Two centrifugal impellers on a pool robot need a cover that leads each one's water to its own outlet, one toward +x and one toward -x. Datum: the flat pump plate, z = 0, and its centre. The impellers are 42 mm across at (0, ±30), reach z = 24.4, and turn clockwise seen from above. One runs at a time, at 90 l/min, and should give about 3 N of thrust.

A ring wall round the plate follows a square with bowed sides (radius 119.5 mm inside) and round corners (radius 40.5 mm inside). It is 129 mm across inside from side to side, 141 mm from corner to corner, and 22 mm high, with gaps 37.6 mm wide for the outlets. The plate is 2.5 mm thick and reaches x = ±67.2; a tongue of it 32.6 mm wide runs on through each gap to x = ±81, as the outlet's floor. The plate has 4 mm screw holes at (±44.5, ±44.5), for 3.5 mm screws with heads 6.6 mm across. A flap 32 mm wide hangs at each outlet on 2 mm pins at x = ±76.4, z = 22.3. The owner should see the impellers turn. Sun, chlorine and knocks act on it. 50,000 a year.

The owner must see in and the cover takes knocks, so it is smoked polycarbonate, with a 2.2 mm skin. The grade must be UV-stabilised, as plain polycarbonate yellows and turns brittle in the sun. One moulding forms the roof, the pump walls and the nozzles' roofs and cheeks, with no joints between them.

A divider down the middle keeps the pumps apart. The nozzles' openings start at x = ±58, so it passes just outside them, through (57, 17.0) and (-57, -17.0), and keeps its 1.4 mm. If it ran 1.2 mm further in, they would cut into it and leave less than 0.3 mm at its foot, too thin to mould. Round each impeller a wall 1.4 mm thick at its foot leads the water from the skin to the divider, and a second guides the water to the nozzle. The passage beside the impeller does not widen in the direction of rotation, as a pump's casing should: it narrows from 17 mm at the skin to 8 mm at the divider. That costs pressure, so the 90 l/min must be measured on a prototype before the mould is made. Each nozzle is 32.6 mm wide and 22.5 mm high. At 1.5 l/s the water leaves at 2.0 m/s, which gives 3 N.

The nozzle's cheeks run out into ears with 2.2 mm holes for the flap's pins; side cores form these. Four wells sink the screw heads to a 2.2 mm floor right on the plate, so the screws clamp and do not bend the roof. The crowned roof rises to 35 mm and clears the impellers by over 6 mm. It is gated at its centre.

CAD program (CadQuery, mm):

```python
"""Dome. The top of the pump plate, z = 0 in the brief, lies at z = 131 here; X, Y and the way up are the same."""

import math
import cadquery as cq


def polar(radius, angle, centre=(0, 0)):
    return centre[0] + radius * math.cos(math.radians(angle)), centre[1] + radius * math.sin(math.radians(angle))


HEIGHT = 166
WALL = 2.5
DRAFT = 1.0
RIB_DRAFT = 0.6
LARGE_HOLE = 4.0
PIN_BORE = 2.2
RING_HALF, RING_SIDE_R, RING_CORNER_R = 67.2, 122, 43
RING_TOP = 153
PUMP_Z = 131
DOME_INSET, DOME_WALL, DOME_CROWN, DOME_SHOULDER = 3.0, 2.2, 700, 11
CREASE_L, CREASE_W, CREASE_DEPTH, CREASE_END = 104, 12, 2.4, 6
SPRUE_PAD_D = 8
WELL_AT, WELL_D = 44.5, 7.4
DIVIDER = [(65, 17.6), (57, 17.0), (46, 10.5), (33, 4.5), (16, 0.8)]  # at x = 57 it passes just outside the nozzle's opening
SPIRAL = [(-19, -1.2), (-28.5, -13), (-34, -30), (-31.5, -47), (-24, -62.5)]
DIFFUSER = [(20, -63.5), (33, -47.5), (44, -31.5), (54, -21.5), (65, -17.6)]
GUIDE_T = 1.4
NOZZLE_HALF, NOZZLE_TOP, NOZZLE_WALL = 18.3, 155.5, 2
FLAP_X = 76.4
FLAP_Z = 153.3
FLAP_LEAN = 12
KNUCKLE_D = 4.4


def lean(height, angle=DRAFT):
    """How far a drafted face moves sideways over that height."""
    return height * math.tan(math.radians(angle))


def post(d, root, tip, angle=RIB_DRAFT):
    """A round boss or core pin from z = root to z = tip, where it is d across."""
    height = abs(tip - root)
    return cq.Solid.makeCone(d / 2 + lean(height, angle), d / 2, height, cq.Vector(0, 0, root), cq.Vector(0, 0, tip - root))


def block(x0, x1, y0, y1, root, tip, angle=RIB_DRAFT):
    """A rib or pad from z = root to z = tip, where it has the sizes given."""
    grown = 2 * lean(abs(tip - root), angle)
    return (
        cq.Workplane("XY", origin=((x0 + x1) / 2, (y0 + y1) / 2, root))
        .rect(x1 - x0 + grown, y1 - y0 + grown)
        .workplane(offset=tip - root)
        .rect(x1 - x0, y1 - y0)
        .loft(ruled=True)
    )


def slab(profile, half):
    """A profile (x, z) drawn out along Y, half to each side."""
    return cq.Workplane("XZ").polyline(profile).close().extrude(half, both=True)


def guide(points, thickness, root, tip):
    """A curved wall along a spline, from z = root to z = tip, where it has that thickness."""
    path, wires = cq.Edge.makeSpline([cq.Vector(x, y, 0) for x, y in points]), []
    steps = list(range(17))
    for z, grown in ((root, lean(abs(tip - root), RIB_DRAFT)), (tip, 0)):
        left, right = [], []
        for k in steps:
            heading = path.tangentAt(k / 16)
            at = path.positionAt(k / 16) + heading * (grown * (k / 8 - 1)) + cq.Vector(0, 0, z)
            aside = heading.cross(cq.Vector(0, 0, thickness / 2 + grown))
            left.append(at + aside)
            right.append(at - aside)
        wires.append(cq.Wire.assembleEdges([
            cq.Edge.makeSpline(left, parameters=steps),
            cq.Edge.makeLine(left[-1], right[-1]),
            cq.Edge.makeSpline(right[::-1], parameters=steps),
            cq.Edge.makeLine(right[0], left[0]),
        ]))
    return cq.Solid.makeLoft(wires, True)


def spun(part, angle):
    return part.rotate((0, 0, 0), (0, 0, 1), angle)


def squircle(inset, z):
    """The dome's outline: four long arcs and four corner arcs that touch."""
    back, reach = RING_SIDE_R - RING_HALF, RING_SIDE_R - RING_CORNER_R
    c = (math.sqrt(2 * reach ** 2 - back ** 2) - back) / 2
    touch = math.degrees(math.atan2(c, c + back))
    side_r, corner_r = RING_SIDE_R - inset, RING_CORNER_R - inset
    outline = cq.Workplane("XY", origin=(0, 0, z)).moveTo(*polar(side_r, -touch, (-back, 0)))
    for turn in (0, 90, 180, 270):
        side, corner = polar(-back, turn), polar(c * math.sqrt(2), turn + 45)
        outline = (
            outline
            .threePointArc(polar(side_r, turn, side), polar(side_r, turn + touch, side))
            .threePointArc(polar(corner_r, turn + 45, corner), polar(corner_r, turn + 90 - touch, corner))
        )
    return outline.close().val()


def crease():
    """The V groove over the divider: it follows the crown at one depth, and runs out in two bevels."""
    centre, half, end = HEIGHT - DOME_CROWN, CREASE_W / 2, CREASE_L / 2
    vee = [(-half - 1, HEIGHT + 0.4), (-0.5, HEIGHT - CREASE_DEPTH), (0.5, HEIGHT - CREASE_DEPTH), (half + 1, HEIGHT + 0.4)]
    groove = (
        cq.Workplane("YZ").polyline(vee).close()
        .revolve(10, (0, centre), (1, centre))
        .rotate((0, 0, centre), (0, 1, centre), -5)
    )
    top = HEIGHT - end ** 2 / (2 * DOME_CROWN)
    bevel = [(end - CREASE_END, top - CREASE_DEPTH), (end + CREASE_END, top + CREASE_DEPTH), (end + CREASE_END, HEIGHT + 2)]
    return groove.intersect(slab(bevel + [(-x, z) for x, z in bevel[::-1]], CREASE_W))


def dome_body(t):
    """The dome as a solid, t under its outer skin."""
    centre = (0, HEIGHT - DOME_CROWN)
    sides = cq.Solid.makeLoft([
        squircle(DOME_INSET + t - lean(5), PUMP_Z - 5),
        squircle(DOME_INSET + t + lean(HEIGHT + 1 - PUMP_Z), HEIGHT + 1),
    ], True)
    crown = (
        cq.Workplane("XZ")
        .moveTo(0, HEIGHT - t)
        .threePointArc(polar(DOME_CROWN - t, 94, centre), polar(DOME_CROWN - t, 98, centre))
        .lineTo(-90, 120)
        .lineTo(0, 120)
        .close()
        .revolve(360, (0, 0), (0, 1))
    )
    return (
        cq.Workplane(obj=sides)
        .intersect(crown)
        .edges()
        .filter(lambda e: e.BoundingBox().zmin > RING_TOP and e.BoundingBox().zmax < HEIGHT - t - 1)
        .fillet(DOME_SHOULDER - t)
        .cut(crease().translate((0, 0, -t)))
    )


PLATE_Z = PUMP_Z - WALL


def cheek_profile():
    """The side of a nozzle, with the ear that carries the flap."""
    front = FLAP_X + 3
    return [(56, PUMP_Z), (RING_HALF + 0.5, PUMP_Z), (RING_HALF + 0.7, PLATE_Z), (front + lean(FLAP_Z - PLATE_Z, FLAP_LEAN), PLATE_Z), (front - 0.2, FLAP_Z + 1.4), (FLAP_X + 1.2, FLAP_Z + 3.1),
            (FLAP_X - 1.4, FLAP_Z + 3.1), (FLAP_X - 2.8, NOZZLE_TOP), (56, NOZZLE_TOP)]


def nozzle_way(half, top, start=50):
    """A block along the nozzle, with the draft of its cheeks."""
    return block(start, 95, -half, half, PUMP_Z - 8, top)


inside = NOZZLE_HALF - NOZZLE_WALL
divider = DIVIDER + [(0, 0)] + [(-x, -y) for x, y in DIVIDER[::-1]]

below = cq.Workplane("XY", origin=(0, 0, PUMP_Z - 20)).box(200, 200, 20, centered=(True, True, False))
dome = dome_body(0).cut(below)
dome = dome.union(cq.Workplane(obj=post(SPRUE_PAD_D - 2, HEIGHT - CREASE_DEPTH - 0.5, HEIGHT, 25)))
nozzle = slab(cheek_profile(), 25).intersect(nozzle_way(NOZZLE_HALF, 158))
for angle in (0, 180):
    dome = dome.union(spun(nozzle, angle))
dome = dome.cut(dome_body(DOME_WALL))

# the divider, and round each impeller a spiral and a diffuser that lead to its nozzle
mid_wall = dome_body(DOME_WALL / 2)
walls = [guide(divider, GUIDE_T, HEIGHT, PUMP_Z)]
for points in (SPIRAL, DIFFUSER):
    wall = guide(points, GUIDE_T, HEIGHT, PUMP_Z)
    walls += [wall, wall.rotate(cq.Vector(0, 0, 0), cq.Vector(0, 0, 1), 180)]
dome = dome.union(cq.Workplane().newObject([wall.intersect(mid_wall.val()) for wall in walls]))

wells = cq.Workplane("XY").rarray(2 * WELL_AT, 2 * WELL_AT, 2, 2)
dome = dome.union(mid_wall.intersect(wells.eachpoint(lambda at: post(WELL_D + 3.4, HEIGHT, PUMP_Z).moved(at))))
dome = dome.cut(wells.eachpoint(lambda at: post(WELL_D, HEIGHT, PUMP_Z + DOME_WALL).moved(at)))
dome = dome.cut(
    cq.Workplane("XY", origin=(0, 0, PUMP_Z - 1))
    .rarray(2 * WELL_AT, 2 * WELL_AT, 2, 2)
    .circle(LARGE_HOLE / 2)
    .extrude(4)
)

way = nozzle_way(inside, NOZZLE_TOP - NOZZLE_WALL, start=58)
flap_gap = block(FLAP_X - KNUCKLE_D / 2 - 0.4, 95, -inside, inside, 160, NOZZLE_TOP - NOZZLE_WALL, 0)
pin = cq.Workplane("XZ", origin=(FLAP_X, 0, FLAP_Z)).circle(PIN_BORE / 2).extrude(25, both=True)
for tool in (way, flap_gap, pin):
    for angle in (0, 180):
        dome = dome.cut(spun(tool, angle))

result = dome
```
